Air enters each finger bellows of a rehabilitation glove through this piece, which also anchors the bellows' root.

Datum: the front face of a bracket wall 2 mm thick, on the axis of its hole, x forward. The hole is 5.25 mm across, with two opposite slots 2.05 mm wide that reach 8.25 mm overall. The bellows' axis crosses x = 3 and rises by 25 degrees. Its first neck starts 0.8 mm along that axis: silicone, 10.7 mm inside, 1.2 mm wall, 2.7 mm long, with a ring of 13.0 mm bore round it. Behind the wall comes a soft tube of 4 mm bore, which must carry none of the load.

The bellows push with 10.5 N and pull with up to 13 N, their own spring included. In its final position the piece stands at least 36 degrees from the slots. Air is at -50 to +70 kPa. 250,000 a year.

Push and pull are best taken by the bracket wall itself. The elbow's back bears on its front in a ring 8 mm across, and two lugs on a 5 mm shank catch behind it. The lugs go through the slots and are turned; with 36 degrees or more to the slots they cannot slip out.

They are 1.8 mm wide, 1.5 mm thick and 8 mm across, with 0.1 mm of play behind the wall. The pull leans by 25 degrees and passes (3 + 2.1) x tan 25° = 2.4 mm below the shank's axis at the lugs, so the lower one takes most of it. Even with all 13 N, its root sees 13 / (1.8 x 1.5) = 4.8 MPa in shear and, with the load 0.8 mm out from the shank, 13 x 0.8 x 6 / (1.8 x 1.5 x 1.5) = 15 MPa in bending. ABS yields at about 40 MPa, so the lugs hold.

In front, a 12 mm body carries a spigot of 10.75 mm with an 11.25 mm barb, which squeezes the neck inside its ring. Behind the lugs a 6.5 mm long barb takes the tube.

The outside bends by 25 degrees, but the air path runs straight along the shank, 4 mm wide in front and 2.4 behind. Two straight slides make it, and the 4 mm bore still breaks out inside the spigot's end.

The model, in CadQuery:

```python
"""Inlet elbow. Its spigot is clamped in the first neck. Its back takes the push against the bracket's wall, and two lugs behind the wall take the pull."""

import math
import cadquery as cq

DRAFT = 1  # degrees, on rigid mouldings; about half of it on ribs and in bores
PITCH = 14  # from collar to collar
FOLDS = 4
FOLD_PITCH = 2
NECK_BORE = 10.7
NECK_GRIP = 0.1
FOLDS_L = FOLDS * FOLD_PITCH
COLLAR_L = PITCH - FOLDS_L
SPIGOT_L = COLLAR_L / 2
SPIGOT_D = NECK_BORE + NECK_GRIP / 2
SPIGOT_RISE = 0.25
SPIGOT_STOP = 0.3
SPIGOT_STOP_D = 12
SPIGOT_BARB = (1.1, 1.3, 1.6)  # where the barb rises, and where its crest starts and ends
ELBOW_X, ELBOW_ANGLE, ELBOW_D = -7.5, 25, SPIGOT_STOP_D
ELBOW_BACK, ELBOW_BORE, SHANK_D, ROOT_BARB_L = 3, 4, 5, 6.5
BAYONET_D, BAYONET_W, BAYONET_L = 8, 1.8, 1.5  # two lugs on the shank, behind the bracket's wall
BRACKET_FRONT = 2
BARB_BORE = 2.4
BARB_WALL = 0.9
BARB_RISE = 0.3
BARB_RAMP = 3
PLAY = 0.1


def turned(profile, plane="XY"):
    """A solid of revolution about the plane's X from a profile (x, radius)."""
    return cq.Workplane(plane).polyline(profile).close().revolve(360, (0, 0), (1, 0))


def along(origin, direction):
    """A plane whose X runs in that direction, square to Z."""
    return cq.Plane(origin=origin, xDir=direction, normal=(0, 0, 1))


def barb(start, end, bore):
    """Profile of a hose barb from its root to its tip."""
    r = bore / 2 + BARB_WALL
    return [(start, r + 0.1), (end - BARB_RAMP - BARB_RISE, r + 0.1), (end - BARB_RAMP, r + BARB_RISE), (end, r)]


def bore(origin, direction, length, d, start=0, draft=DRAFT / 2):
    """A core pin that widens a little toward its root."""
    flare = (length - start) * math.tan(math.radians(draft))
    return turned([(start, 0), (start, d / 2 - flare), (length, d / 2), (length, 0)], along(origin, direction))


def collar_x(k):
    return (k + 0.5) * PITCH


def spigot(start=0):
    """Profile of a barbed spigot, from its shoulder to its tip."""
    r, (rise, crest, ramp) = SPIGOT_D / 2, SPIGOT_BARB
    return [(start + x, radius) for x, radius in ((SPIGOT_STOP, r), (rise, r), (crest, r + SPIGOT_RISE), (ramp, r + SPIGOT_RISE), (SPIGOT_L, r - SPIGOT_RISE))]


ELBOW_FRONT = cq.Plane(cq.Location((ELBOW_BACK, 0, 0), (0, 1, 0), -ELBOW_ANGLE))
BAYONET_X = BRACKET_FRONT + PLAY
SHANK_L = BAYONET_X + BAYONET_L

neck = collar_x(-1) - ELBOW_X
lug_plane = cq.Workplane("YZ", origin=(-BAYONET_X, 0, 0))
lugs = (
    lug_plane.circle(BAYONET_D / 2).extrude(-BAYONET_L)
    .intersect(lug_plane.rect(BAYONET_W, BAYONET_D + 1).extrude(-BAYONET_L))
)
body = turned([(-ELBOW_D, 0), (-ELBOW_D, ELBOW_D / 2), (neck + SPIGOT_STOP, ELBOW_D / 2), *spigot(start=neck), (neck + SPIGOT_L + 0.2, 0)], ELBOW_FRONT)
back = turned([(0, 0), (0, BAYONET_D / 2), (0.2, ELBOW_D), (ELBOW_D, ELBOW_D), (ELBOW_D, 0)])
shank = turned([(0, 0), (0, SHANK_D / 2), (SHANK_L, SHANK_D / 2), *barb(SHANK_L, SHANK_L + ROOT_BARB_L, BARB_BORE), (SHANK_L + ROOT_BARB_L, 0)], along((0, 0, 0), (-1, 0, 0)))

result = (
    body.intersect(back)
    .union(shank)
    .union(lugs)
    .cut(bore((0, 0, 0), (1, 0, 0), ELBOW_D, ELBOW_BORE, start=1))
    .cut(bore((1, 0, 0), (-1, 0, 0), 1 + SHANK_L + ROOT_BARB_L, BARB_BORE))
)
```
